A plastic control box of about 20 kg hangs at the rear of a diesel field robot, and two upright hangers carry it. Each is held on the rear face of a horizontal steel tube, 60 mm high. Taking that tube's top as datum, the box needs two M8 fixing points on each hanger, 30 and 250 mm down, on the side facing away from the tube. The box's weight acts about 200 mm behind them, and rough ground triples it. The screws go in from inside the box, with no access from behind. Four hangers a year, exposed to rain and dust.

Three times 20 kg at 200 mm makes 118 N m, or 59 N m for each hanger. Square tube 40 x 40 x 4 in S355 has, with its rounded corners, a section modulus of 5,540 mm³, so the stress is only about 11 MPa; the size is set by the room that the nuts need, not by strength.

Nobody can hold a nut inside the tube, so the rear wall has two 11 mm holes for M8 blind rivet nuts. They are countersunk 1 mm deep, so the heads lie flush and the box bears on the wall as well as on the nuts. The holes are 220 mm apart in a 280 mm length, which leaves 30 mm beyond each. The top 60 mm covers the full height of the carrying tube and gives the weld its length. The tube is sawn, then drilled in a jig.

The model, in FreeCAD:

```python
"""Box hanger. The origin is its middle and z is up, so the carrying tube's top is at z = 140; +y points away from that tube, to the box."""

import FreeCAD as App
import Part
from FreeCAD import Vector

Y = Vector(0, 1, 0)
RIVET_NUT, RIVET_HEAD = {5: (7, 10, 5.5), 6: (9, 16, 6.5), 8: (11, 19, 8)}, 1  # hole, length and thread for each size of nut; depth of the sunk head
HANGER = (40, 40, 4, 280)  # w, h, wall, length
HANGER_HOLES = (-110, 110)


def block(w, h, length, r):
    """A block about the origin; its edges along z are rounded."""
    solid = Part.makeBox(w, h, length, Vector(-w / 2, -h / 2, -length / 2))
    return solid.makeFillet(r, [e for e in solid.Edges if e.BoundBox.ZLength > length / 2])


def tube(size):
    """Hollow section EN 10219 along z, about its middle."""
    w, h, wall, length = size
    return block(w, h, length, 2 * wall).cut(block(w - 2 * wall, h - 2 * wall, length, wall))


def rivet_seats(solid, d, points, out, wall):
    """Countersunk holes for rivet nuts, at points on a thin wall's face."""
    r = RIVET_NUT[d][0] / 2
    for p in points:
        solid = solid.cut(Part.makeCylinder(r, wall + 1, p, -out))
        solid = solid.cut(Part.makeCone(r + RIVET_HEAD, r, RIVET_HEAD, p, -out))
    return solid


w, h, wall, length = HANGER
beam = tube(HANGER)
beam = rivet_seats(beam, 8, [Vector(0, h / 2, z) for z in HANGER_HOLES], Y, wall)

result = beam
Part.show(result)
```
